Please design the fastening point that sits in a soft silicone socket and takes the screw of a hard nylon shell. There are two in each hand prosthesis, 200 a year.

Measure from the shell's inside face. Outward, the shell is 4.0 mm thick with a 7.1 mm hole, bevelled 0.3 mm at its inner end; inside, it has a flat spot 10 mm across. The screw is an M5 x 6 button head, 9.5 mm across, driven from outside. Inward lies silicone, about 4.2 mm thick, and then the wearer's skin, which neither this part nor the screw may touch.

A pull of 1,330 N on a finger puts up to 665 N across each fastening, if both share it. The silicone will give first, so spread the load in it as widely as 18 mm allows. The part must not turn when the screw is tightened. It lives in sweat.

Sweat and nearby skin point to titanium grade 5, and a round part with a thread is one set-up on the lathe. It has three steps. A 16 mm flange, 0.6 mm thick, spreads the pull in the silicone. A 9 mm collar, 3.1 mm high from the flange's underside, brings the seat up to the shell's inside face. A 7 mm barrel fills the hole.

The barrel takes the cross load, not the screw: between the bevels, 665 N on 7 x 3.2 mm is 30 MPa in the nylon. It is 3.8 mm long in a 4.0 mm wall, so the head squeezes the shell by 0.2 mm and then seats on metal. The M5 thread runs through all 6.9 mm. The screw enters 6 mm and stops short of the skin side. Eight 2 mm holes in the flange fill with silicone and keep the part from turning while the screw runs in: to turn, the flange must shear each plug at both its faces, and these 50 mm² of silicone, 6 mm from the axis, give way at about 0.9 N m if it bears 3 MPa. An M5 is tightened with more than that, and then the collar's friction on the nylon must hold the part. So grease the thread, and don't tighten further once the head has seated.

The part in build123d (millimetres):

```python
"""Anchor. Z points outward from the flange's underside; the shell's inside face is at z = 3.1."""

from build123d import *

LEAD_IN = 0.3
SHELL_THREAD = 5
ANCHOR_D, BARREL_L, COLLAR_D, COLLAR_L, FLANGE_D, FLANGE_T = 7, 3.8, 9, 3.1, 16, 0.6
FLANGE_HOLES, FLANGE_HOLE_D, FLANGE_HOLE_R = 8, 2, 6
LOW = (Align.CENTER, Align.CENTER, Align.MIN)
ANCHOR_L = COLLAR_L + BARREL_L


def anchor_blank():
    """The silicone flows through the flange's holes and keeps it from turning while the screw runs in. The barrel takes the shell's pull, and the screw clamps it on the collar."""
    with BuildPart() as anchor:
        Cylinder(FLANGE_D / 2, FLANGE_T, align=LOW)
        Cylinder(COLLAR_D / 2, COLLAR_L, align=LOW)
        Cylinder(ANCHOR_D / 2, ANCHOR_L, align=LOW)
        chamfer(anchor.edges().sort_by(Axis.Z)[-1], LEAD_IN)
        with PolarLocations(FLANGE_HOLE_R, FLANGE_HOLES):
            Hole(FLANGE_HOLE_D / 2)
    return anchor.part


with BuildPart() as anchor:
    add(anchor_blank())
    Hole(SHELL_THREAD / 2)

result = anchor.part
```
